A robot has five turning joints of one kind, in its arms and neck, where a servo twists a 25 mm spindle and this piece holds the spindle's two 25 x 37 x 7 mm ball bearings, so that bending up to 4.5 N m stays off the servo. Heights are from the servo's face: the bearings lie at 7 to 14 and 19 to 26 mm, and two 2 mm metal angles on the servo's sides turn outward at 0 to 2 mm, and have screw holes 25.5 mm to the sides and 9 mm fore and aft. In the neck it also hangs under a plate with a 44.3 mm hole, two 12 mm wide cable slots that run out from that hole at 45° to each side of the front, and screw holes turned by 90°. Cables 3 mm thick, with plugs already fitted, must pass it in slit rubber grommets, made for a 6 mm hole in a 5 mm wall, and then loop round it at 30 mm radius, inside a cover of 80 mm bore; 500 pieces a year.

With 12 mm between bearing centres, 4.5 N m puts 375 N on each, which is light for this size. What counts is that the seats are in line, so I turn the piece from aluminium 6061 and cut both seats in one chucking. They are 0.02 mm under 37 mm, a light press for the outer rings. A 34 mm land between them stops each ring at its height.

The barrel is 44 mm across, with 3.5 mm of wall. It enters the neck plate's hole and leaves room for the cable's loop. Below it a flange 62 mm wide and 5 mm thick rests on the angles. It has eight M3 threads, four for the angles and four, turned by 90°, for the neck plate, so one part serves all five joints.

Two 6 mm holes in the flange, in line with the neck plate's slots, let cables through. A plug wouldn't pass them, so each hole opens to the rim through a 4 mm slot, and the finished cable is laid in from the side. Its grommet then goes into the hole round it; that is too wide for the slot, and keeps the cable off the metal.

The model, in CadQuery:

```python
"""Turn housing."""

import math
import cadquery as cq

TIGHT = 0.02  # bearing seats are this much under size
TURN_FLANGE = (2, 7)
TURN_SCREW = (9, 25.5)
TURN_WAY = 18.7
TURN_WAY_D, TURN_WAY_SLOT = 6, 4  # a lead with its plugs on is laid in from the rim
outer = [(62, *TURN_FLANGE), (44, 7, 26)]
inner = [(37 - TIGHT, 2, 14), (34, 14, 19), (37 - TIGHT, 19, 26)]
BREAK = 0.4  # lead-in chamfer on turned edges


def four(x, y):
    return [(x, y), (-x, y), (-x, -y), (x, -y)]


def stepped(steps, inside=False):
    """The (r, z) corners of a turned outline or bore, with a chamfer on each edge that stands out."""
    way, points = (1 if inside else -1), []
    for k, (d, z0, z1) in enumerate(steps):
        low = k == 0 or (steps[k - 1][0] - d) * way > 1.5
        high = k == len(steps) - 1 or (steps[k + 1][0] - d) * way > 1.5
        points += [(d / 2 + way * BREAK, z0), (d / 2, z0 + BREAK)] if low else [(d / 2, z0)]
        points += [(d / 2, z1 - BREAK), (d / 2 + way * BREAK, z1)] if high else [(d / 2, z1)]
    return points


TURN_WAYS = [(s * TURN_WAY, -TURN_WAY) for s in (1, -1)]
way_radius = math.hypot(TURN_WAY, TURN_WAY)

flange = cq.Workplane("XY", origin=(0, 0, TURN_FLANGE[0]))
screw_holes = flange.pushPoints(four(*TURN_SCREW) + four(*TURN_SCREW[::-1])).circle(3 / 2).extrude(5)
way_holes = flange.pushPoints(TURN_WAYS).circle(TURN_WAY_D / 2).extrude(5)
# radial slots from the cable ways out through the rim
way_slots = (
    flange.polarArray(1.15 * way_radius, -135, 90, 2)
    .slot2D(0.3 * way_radius + TURN_WAY_SLOT, TURN_WAY_SLOT)
    .extrude(5)
)

housing = (
    cq.Workplane("XZ")
    .polyline(stepped(outer) + stepped(inner, True)[::-1])
    .close()
    .revolve(360, (0, 0, 0), (0, 1, 0))
    .cut(screw_holes)
    .cut(way_holes)
    .cut(way_slots)
)

result = housing
```
